Shaft for a servo motor, 8,000 a year. z = 0 is the machine's mounting face, z rearward.

- Pulley: 19 k6 end from z = −40, a 6 × 6 × 25 key flush with the tip, M6 centre hole. 600 N radial at z = −20, 13.5 N m peak, 5000 rpm.
- Bearings: bore 20, z = 9.5 to 23.5, pushed on over the shaft end; bore 17, z = 99 to 111. An optional seal runs on 20 mm ahead of the first.
- Rotor, slid on from the rear: a 2 mm plate, bore 24.00, from z = 34; sheet packs, bore 24.1, from 36 to 87; another such plate. The plates must grip. A 4 × 4 × 40 key stands out to radius 13.5, 90° from the output key.
- Encoder hub: bore 9.53 with a flat, z = 119 to 138, in line with the rotor's key. An 8.4 mm washer and an M8 × 1 nut clamp it.
- The cover's inside is at z = 148.5.

Side load bends the shaft most near the front bearing. Its grinding relief, 19.5 mm across, sees 20.7 N m / 729 mm³ = 28 MPa, and torque adds 9 MPa in shear. Plain C45 has ample strength for that, so it is turned from bar, milled, and ground on its seats.

It is too soft for the optional seal, though. At 5000 rpm the lip rubs at π × 19.96 mm × 83.3/s = 5.2 m/s, which calls for about 55 HRC; untreated C45 has only some 200 HB, and the lip would wear a groove in it. Shafts that get a seal are therefore induction-hardened to 55 HRC, about 1 mm deep, from z = −2 to 6 before the land is ground.

The diameters rise to a 27 mm collar between front bearing and rotor, then fall, so everything goes on from its own end. The land ahead of the front seat is 19.96 mm, so the bearing slides over it to its 20.01 mm press seat. The core seat is 24.04 mm: plates of 24.00 shrink on, while the packs slide. A 22 mm collar stops the rear bearing.

The output keyway is 5.97 mm wide, to hold the key by a press fit, and runs out on a 16 mm radius. A flat on the 9.51 mm hub seat sets the encoder's angle. The thread ends at z = 147.2, 1.3 mm short of the cover.

CAD program (CadQuery, mm):

```python
"""Shaft."""

import math
import cadquery as cq

LEAD_IN = 0.5
FRONT_BEARING, FRONT_BEARING_AT = (20, 28.6, 47, 14), 9.5
REAR_BEARING, REAR_BEARING_AT = (17, 24.4, 40, 12), 99
FRONT_SHOULDER = FRONT_BEARING_AT + FRONT_BEARING[3]
SPRING_AT = REAR_BEARING_AT + REAR_BEARING[3]
STACK_AT = 36
CORE_BORE = 24
PACK_SHEETS, PACK_SHEET_T = 51, 0.5
CORE_L = 2 * PACK_SHEETS * PACK_SHEET_T
CORE_END, CORE_MIDDLE = STACK_AT + CORE_L, STACK_AT + CORE_L / 2
PLATE_T = 2
CORE_KEY = 4
CORE_KEY_L = 40
CORE_KEY_DEPTH = 2.5
SHAFT_D, SHAFT_L, TIP_CHAMFER, SHOULDER_AT = 19, 40, 0.8, -3.9
KEY_L = 25
KEYWAY_W = 5.97
KEY_DEPTH = 3.5
RUN_OUT_R = 16
CENTRE_M, CENTRE_THREAD, CENTRE_DRILL, CENTRE_SINK = 6, 16, 21, 9.4
# for the optional seal the land is induction-hardened to 55 HRC, about 1 mm deep, from z = -2 to 6, and then ground
LAND_D, FRONT_SEAT_D = 19.96, 20.01  # k5, pressed with retaining compound: it holds 10 kN of thrust, more than the balls bear
COLLAR_D, CORE_SEAT_D, REAR_COLLAR_D, REAR_SEAT_D, NECK_D, HUB_SEAT_D = 27, 24.04, 22, 17.01, 13, 9.51
RELIEF_W, RELIEF_DEPTH = 2, 0.25
NUT_M = 8
SHAFT_END = 147.2
HUB_FLAT, HUB_FLAT_AT = 4.25, 126  # clocks the encoder's hub to both keys
HUB_L = 19
HUB_AT = 119


def slope(angle):
    return math.tan(math.radians(angle))


def spun(corners):
    """A half section through (radius, z) corners, revolved about z."""
    return cq.Workplane("XZ").polyline(corners).close().revolve(360, (0, 0, 0), (0, 1, 0))


def drill_point(d, z, angle=140):
    return z + d / 2 / slope(angle / 2)


def tapped_hole(m, core, thread, drilled, sink):
    """Half section of a blind tapped hole that runs toward +z, the thread at its major diameter."""
    mouth = [(sink / 2, 0), (m / 2, (sink - m) / 2 / slope(30))]
    return [(0, 0), *mouth, (m / 2, thread), (core / 2, thread), (core / 2, drilled), (0, drill_point(core, drilled))]


def relief(d, z, way, width=RELIEF_W):
    """A grinding relief on a seat of diameter d beside the shoulder at z; the seat lies toward way."""
    low = d / 2 - RELIEF_DEPTH
    return [(d / 2, z + way * width), (low, z + way * width), (low, z)][::-way]


def shaft_line():
    """The shaft's outline from tip to tail."""
    plate_at, core_end, bearing_end, hub_end = STACK_AT - PLATE_T, CORE_END + PLATE_T + 1, SPRING_AT + LEAD_IN, HUB_AT + HUB_L - LEAD_IN
    return [(SHAFT_D / 2 - TIP_CHAMFER, -SHAFT_L), (SHAFT_D / 2, TIP_CHAMFER - SHAFT_L), (SHAFT_D / 2, SHOULDER_AT), (LAND_D / 2, SHOULDER_AT + LEAD_IN),
            (LAND_D / 2, FRONT_BEARING_AT - 1.5), (FRONT_SEAT_D / 2, FRONT_BEARING_AT - 0.5), *relief(FRONT_SEAT_D, FRONT_SHOULDER, -1),
            (COLLAR_D / 2, FRONT_SHOULDER), (COLLAR_D / 2, plate_at), *relief(CORE_SEAT_D, plate_at, 1, RELIEF_W / 2), (CORE_SEAT_D / 2, core_end - LEAD_IN),
            (REAR_COLLAR_D / 2, core_end + 1.5), (REAR_COLLAR_D / 2, REAR_BEARING_AT), *relief(REAR_SEAT_D, REAR_BEARING_AT, 1),
            (REAR_SEAT_D / 2, bearing_end - LEAD_IN), (REAR_SEAT_D / 2 - LEAD_IN, bearing_end + LEAD_IN), (NECK_D / 2, bearing_end + LEAD_IN), (NECK_D / 2, HUB_AT),
            *relief(HUB_SEAT_D, HUB_AT, 1), (HUB_SEAT_D / 2, hub_end - 2), (NUT_M / 2, hub_end - 1), (NUT_M / 2, SHAFT_END - LEAD_IN), (NUT_M / 2 - LEAD_IN, SHAFT_END)]


floor, key_end = SHAFT_D / 2 - KEY_DEPTH, KEY_L - SHAFT_L
centre = spun(tapped_hole(CENTRE_M, 5, CENTRE_THREAD, CENTRE_DRILL, CENTRE_SINK)).translate((0, 0, -SHAFT_L))
# keyway, open at the tip, running out toward the motor
keyway = (
    cq.Workplane("YZ")
    .center(floor + RUN_OUT_R, key_end - KEY_L)
    .slot2D(2 * KEY_L + 2 * RUN_OUT_R, 2 * RUN_OUT_R, 90)
    .extrude(KEYWAY_W / 2, both=True)
)
# seat of the key that clocks the core
core_key_seat = (
    cq.Workplane("YZ")
    .workplane(offset=CORE_BORE / 2 - CORE_KEY_DEPTH)
    .center(0, CORE_MIDDLE)
    .slot2D(CORE_KEY_L, CORE_KEY, 90)
    .extrude(CORE_KEY)
)
# flat that clocks the encoder's hub
hub_flat = (
    cq.Workplane("XY")
    .box(HUB_SEAT_D, HUB_SEAT_D, HUB_L, centered=(False, True, False))
    .translate((HUB_FLAT, 0, HUB_FLAT_AT))
)
shaft = (
    spun([(0, -SHAFT_L), *shaft_line(), (0, SHAFT_END)])
    .cut(centre)
    .cut(keyway)
    .cut(core_key_seat)
    .cut(hub_flat)
)

result = shaft
```
